A suction fan sits inside the hollow plastic lid of a dirty-water tank and draws air from the tank below. Design the piece that carries the fan and closes the lid's opening. Sizes are from the fan's axis, x fore and aft, y across.

1. Opening in the lid's flat underside: 160 mm in x, 260 mm in y.
2. Threaded M6 inserts, moulded into the lid and up to 1 mm out of place: x ±97, y −144, 0 and 144.
3. Fan: 3.1 kg, flat base 145 mm wide, three M6 threads on a radius of 56 mm, the first on the x axis. The same screws hold a float cage underneath.
4. An 80 mm float ball must rise from the cage to the fan's inlet.
5. A seal starts 120 mm from the axis in x. Outside the cage nothing may hang more than 12 mm below the lid.
6. Suction of 16 kPa below, wet air with detergent.
7. 500 a year.

Everything here bolts to one plane, so a flat plate is enough. I laser-cut it from 3.04 mm stainless 304, since its underside is always in wet air and a coating would be scraped by the float cage.

At 224 × 324 mm it overlaps the opening by 32 mm all round, which gives a gasket its land and leaves 8 mm to the seal. The 92 mm window lets the ball through with 6 mm to spare on each side. The three fan screws have 6.6 mm holes. That suits the fan but not the lid: its inserts can stand 1 mm out of place, and a 6.6 mm hole gives an M6 screw only 0.3 mm. So the six lid holes are 8 mm, which gives 1 mm, with a washer under each head to span them. Button heads of 3.3 mm on 1.6 mm washers, under the plate and a 2 mm gasket, end 10 mm below the lid, within the 12 mm allowed.

Suction pulls the plate away from the lid with 0.16 × 0.26 m² × 16 kPa = 670 N, about 110 N a screw. Across the window the plate bends with 333 N × 57 mm / 357 mm³ = 53 MPa, about a quarter of its yield. Corners of 25 mm radius don't jab a hand during service, but edges left sharp from the laser would cut it. So all edges, the window's too, are broken by 0.3 mm.

CAD program (CadQuery, mm):

```python
"""Fan plate."""

import cadquery as cq

SHEET = 3.04
M6_CLEAR, M6_WIDE = 6.6, 8  # the wide holes take up the scatter of the lid's inserts; a washer goes under each head
EDGE_BREAK = 0.3
FAN_WINDOW = 92
FAN_PLATE = (2 * 112, 2 * 162, 25)  # width, length, corner radius
FAN_SCREWS = (56, 3)  # radius, count
FAN_PLATE_SCREWS = [(x, y) for x in (-97, 97) for y in (-144, 0, 144)]


def make_fan_plate():
    width, length, corner = FAN_PLATE
    radius, count = FAN_SCREWS
    return (
        cq.Workplane("XY")
        .box(width, length, SHEET, centered=(True, True, False))
        .edges("|Z")
        .fillet(corner)
        .faces(">Z")
        .workplane(origin=(0, 0, 0))
        .hole(FAN_WINDOW)
        .polarArray(radius, 0, 360, count)
        .hole(M6_CLEAR)
        .pushPoints(FAN_PLATE_SCREWS)
        .hole(M6_WIDE)
        .faces("|Z")
        .edges()
        .chamfer(EDGE_BREAK)
    )


result = make_fan_plate()
```
